Main length of a gantry loader's beam, from x −3,520 to 2,480 mm about mid-span; a second length continues it to 3,520. Pads 780 long, bolted to columns of the same tube that are fixed to the floor 3,090 below its axis, carry it at x ±2,800, and a 157 kg carriage runs along its front; sag stays under 1 mm, and both lengths together weigh under 400 kg. Offsets from its axis: front, guide strips (M6 every 240, but 120 across their joints at ±1,140; 70 above and 46 below) and a stop (M8, 36 x 46, at −3,360, 23 up); below, hangers (M8, 90 x 90, at −1,765, 450, 1,790), gutters (M6, 80 forward) and cables at −2,800; on top, cables at −2,030, junction box (M5, 160 x 80, at −2,010), cable trough (M6), chain anchor (M5, −1,327), lubricator (M8, −3,455), switch flag (M4, −3,232) and earth (M6, −2,250); hands must reach both cable turns from behind. 40 a year.

A closed section suits a load that hangs in front and twists the beam. I take hot-finished S235 tube, 200 x 200 x 8. With free ends it would sag 1,540 N × 5,600³ / (48 × 210,000 × 37.1 × 10⁶) = 0.72 mm at mid-span under the carriage. Its own weight, with guides, trough, gutters, tray and cables about 0.9 N/mm, would add 5 × 0.9 × 5,600⁴ / (384 × 210,000 × 37.1 × 10⁶) = 1.48 mm and break the limit. But the columns hold its ends with 1 / (1 + 3,090 / (2 × 5,600)) = 78% of the moment of built-in ends, which would take 75% off the first sag and 80% off the second. That leaves 0.72 × (1 − 0.78 × 0.75) + 1.48 × (1 − 0.78 × 0.8) = 0.86 mm, and only with the pads bolted down flat. The full 7.04 m weighs about 334 kg; a 250 mm tube with the same wall would weigh 422 kg and break the limit.

The 8 mm wall takes every thread directly, up to M8, so no nuts are needed inside. This length is sawn to 6,000 mm, and its end falls over the right pad, which supports the butt weld to the next length.

Cables pass through 50 mm bores. Behind each turn a hole of about 121 mm, cut with a hole saw, lets a hand in, with four M5 threads round it for a cover. Most holes are drilled after welding, so they are not pulled out of place.

The model, in build123d:

```python
"""Main length of the beam. The constants are measured from mid-span; the solid's x = 0 is its own middle, 520 to the left of mid-span."""

from build123d import *

COLUMN_X = (-2800, 2800)
TUBE, TUBE_WALL, TUBE_R = 200, 8, 12  # EN 10210 hollow section of columns and beam
CABLE_BORE = 50
HAND_HOLE = 4.75 * IN
COVER_PITCH = (124, 124)
BEAM_END = 3520
BEAM_JOINT = 2480  # butt weld over the right pad, as the saw takes 6 m
GUIDE_L = 6840
STRIP_L = GUIDE_L / 3
STRIP_SCREWS = range(-1080, 1081, 240)
RACK_STRIP_SCREW_Y = 24
X_RAIL_GAUGE = 140
STOP_X, STOP_H = (-3360, 3265), 23
STOP_PITCH = (36, 46)
TROUGH_X = -2110
TROUGH_L = 1390
TROUGH_COUNT = 4
TROUGH_Y = 10
TROUGH_SCREWS = [(x, 57 * (-1) ** k) for k, x in enumerate(range(-630, 631, 420))]
OUTLET_X = -2030  # the cables come up into the trough
HAND_HOLE_X = (COLUMN_X[0], OUTLET_X)
JUNCTION_X = OUTLET_X + 20
JUNCTION_PITCH = (160, 80)
FLAG_L = 60
FLAG_HOLES = [(-20, 24), (20, 24)]
OVERRUN = 7
OILER_X = -3455
OILER_Y = -45
OILER_FOOT_HOLES = [(-30, 50), (30, 50)]
GUTTER_L = 2335
GUTTER_Y = -120
GUTTER_MIDS = (-GUTTER_L / 2, GUTTER_L / 2)
GUTTER_SCREWS = [(x, 40) for x in range(-900, 901, 600)]
HANGER_X = (-1765, 450, 1790)
HANGER_PITCH = (90, 90)
CARRIAGE_X, X_RANGE = -55, (-3000, 3040)
X_SENSORS = [(-140, 122), (-70, 122)]
FLAG_X = [CARRIAGE_X + u + end + side * (OVERRUN + FLAG_L / 2) for (u, _), end, side in zip(X_SENSORS, X_RANGE, (-1, 1))]
CHAIN_END_CHEEK = 10
CHAIN_END_SCREWS = (-36, -18)
X_CHAIN_W = 98
X_CHAIN_FIXED = -1300
BEAM_EARTH = (-2250, 45)
RIGHT = (1, 0, 0)
REAR = (0, 1, 0)
FRONT = (0, -1, 0)
UP = (0, 0, 1)
DOWN = (0, 0, -1)
ABOVE = (Align.CENTER, Align.CENTER, Align.MIN)
CUT = Mode.SUBTRACT


def on(origin, normal=UP, x=None):
    """A place whose z is the normal."""
    return Location(Plane(origin, x_dir=x or (REAR if normal[0] else RIGHT), z_dir=normal))


def grid(pitch, at=(0, 0)):
    return [(at[0] + i * pitch[0] / 2, at[1] + j * pitch[1] / 2) for i in (-1, 1) for j in (-1, 1)]


def spots(face, points, z=0):
    """Places at the points of a face, which is a place or a height."""
    face = face if isinstance(face, Location) else Pos(0, 0, face)
    return [face * Pos(x, y, z) for x, y in points]


def boss(d, z0, z1, *places, mode=Mode.ADD):
    with Locations(*[place * Pos(0, 0, z0) for place in places or [Pos()]]):
        Cylinder(d / 2, z1 - z0, align=ABOVE, mode=mode)


def drill(face, points, d, depth):
    if points:
        boss(d, -depth, 0, *spots(face, points), mode=CUT)


def flipped(points):
    """The same points as seen from the underside."""
    return [(x, -y) for x, y in points]


def tube_section(size, wall, r, plane=Plane.XY):
    with BuildSketch(plane, mode=Mode.PRIVATE) as shape:
        RectangleRounded(size, size, r)
        RectangleRounded(size - 2 * wall, size - 2 * wall, r - wall, mode=CUT)
    return shape.sketch


TROUGH_MIDS = [TROUGH_X + (k + 0.5) * TROUGH_L for k in range(TROUGH_COUNT)]
STRIP_MIDS = (-STRIP_L, 0, STRIP_L)
RAIL_STRIP_HOLES, RACK_STRIP_HOLES = ([(mid + x, y) for mid in STRIP_MIDS for x in STRIP_SCREWS] for y in (0, RACK_STRIP_SCREW_Y))


def chain_end_holes(width):
    return [(x, side * (width + CHAIN_END_CHEEK) / 2) for x in CHAIN_END_SCREWS for side in (-1, 1)]


def shifted(points, x, y=0):
    return [(px + x, py + y) for px, py in points]


def within(points, x0, x1):
    """The points that fall on a length from x0 to x1, measured from its middle."""
    return [(x - (x0 + x1) / 2, y) for x, y in points if x0 < x < x1]


STRIP_HOLES = shifted(RAIL_STRIP_HOLES, 0, X_RAIL_GAUGE / 2) + shifted(RACK_STRIP_HOLES, 0, -X_RAIL_GAUGE / 2)
x0 = -BEAM_END
x1 = BEAM_JOINT

top, bottom, front, rear = TUBE / 2, on((0, 0, -TUBE / 2), DOWN), on((0, -TUBE / 2, 0), FRONT), on((0, TUBE / 2, 0), REAR)
holes = [
    (top, [p for x in TROUGH_MIDS for p in shifted(TROUGH_SCREWS, x, TROUGH_Y)], 6),
    (top, shifted(chain_end_holes(X_CHAIN_W), X_CHAIN_FIXED, TROUGH_Y), 5),
    (top, [p for x in FLAG_X for p in shifted(FLAG_HOLES, x, -TUBE / 2)], 4),
    (top, [BEAM_EARTH], 6),
    (top, shifted(OILER_FOOT_HOLES, OILER_X, OILER_Y), 8),
    (top, [(OUTLET_X, TROUGH_Y)], CABLE_BORE),
    (top, grid(JUNCTION_PITCH, (JUNCTION_X, TROUGH_Y)), 5),
    (rear, [(x, 0) for x in HAND_HOLE_X], HAND_HOLE),
    (rear, [p for x in HAND_HOLE_X for p in grid(COVER_PITCH, (x, 0))], 5),
    (bottom, [p for x in GUTTER_MIDS for p in flipped(shifted(GUTTER_SCREWS, x, GUTTER_Y))], 6),
    (bottom, [(COLUMN_X[0], 0)], CABLE_BORE),
    (bottom, [p for x in HANGER_X for p in grid(HANGER_PITCH, (x, 0))], 8),
    (front, [p for x in STOP_X for p in grid(STOP_PITCH, (x, STOP_H))], 8),
    (front, STRIP_HOLES, 6),
]
with BuildPart() as beam:
    extrude(tube_section(TUBE, TUBE_WALL, TUBE_R, Plane.YZ), (x1 - x0) / 2, both=True)
    for face, points, d in holes:
        drill(face, within(points, x0, x1), d, TUBE_WALL)

result = beam.part
```
